A 3 mm coaxial cable enters the dry hull of a diving vehicle here, under 50 m of fresh or salt water, and even water that creeps along under a nicked jacket must stop at this part. It screws into an M10 x 1 port through a 10 mm thick anodised aluminium cap, whose outer face has a seat 13.5 mm across and 1.2 mm deep for a 10 x 1.5 O-ring; a flexible sleeve of 8.1 mm bore laps 10 mm over its outer end. The cable's pull is taken elsewhere, the next fitting's centre is 21 mm away, and 150 are made a year.

Squeezing the jacket would not stop water that is already under it. The cable has to end inside resin, with its braid and core bared and joined to separate wires there. That needs length, so the body stands 44 mm out of the cap, with a cup 34 mm deep and 5.5 mm across. There is room for about 18 mm of jacket and 16 mm of staggered joints. Pressure pushes on the resin with only 0.5 × 24 mm² = 12 N.

The neck is 8 mm outside, to suit the sleeve, which leaves a wall of 1.25 mm. A 3.4 mm hole leads on through the stud.

I turn it from 9/16 inch hexagon bar in 6061, the cap's own metal, so salt water finds no pair of metals. At 14.3 mm across flats it just covers the O-ring seat. A plain 1 mm shoulder under the head backs the ring, and the 10 mm stud ends flush inside the cap.

The model, in CadQuery:

```python
"""Tether gland."""

import math

import cadquery as cq

BREAK = 0.3  # broken edge
LEAD_IN = 0.6  # chamfer at the start of a thread
CAP_FLANGE_T = 2
CAP_FLOOR = 8
PORT_THREAD = 10
GLAND_AF = 14.287
GLAND_HEX_H = 5
GLAND_SHOULDER, GLAND_THREAD_AT = 1, 2.3  # the shoulder backs the O-ring against the water
CAP_STUD_L = CAP_FLANGE_T + CAP_FLOOR
TETHER_D = 3
CABLE_PLAY = 0.4
TETHER_GLAND_L, TETHER_NECK_D, TETHER_CUP_D, TETHER_CUP_L = 44, 8, 5.5, 34


def port_plug(stud_l, head_h):
    """A hexagon head and stud for an M10 x 1 port."""
    root = PORT_THREAD - 1.3
    head = cq.Workplane("XY").polygon(6, GLAND_AF / math.cos(math.pi / 6)).extrude(head_h)
    stud = cq.Workplane("XY").circle(PORT_THREAD / 2).extrude(-stud_l).faces("<Z").chamfer(LEAD_IN)
    relief = (
        cq.Workplane("XY", origin=(0, 0, -GLAND_THREAD_AT))
        .circle(PORT_THREAD / 2)
        .circle(root / 2)
        .extrude(GLAND_THREAD_AT - GLAND_SHOULDER)
    )  # thread relief
    return head.union(stud).cut(relief)


cable_d = TETHER_D
stud_l = CAP_STUD_L
length = TETHER_GLAND_L
neck_d = TETHER_NECK_D
cup_d = TETHER_CUP_D
cup_l = TETHER_CUP_L

plug = port_plug(stud_l, GLAND_HEX_H)
neck = cq.Workplane("XY").circle(neck_d / 2).extrude(length).faces(">Z").chamfer(BREAK)

result = (
    plug.union(neck)
    .faces(">Z")
    .workplane(origin=(0, 0, length))
    .cboreHole(cable_d + CABLE_PLAY, cup_d, cup_l)
)
```
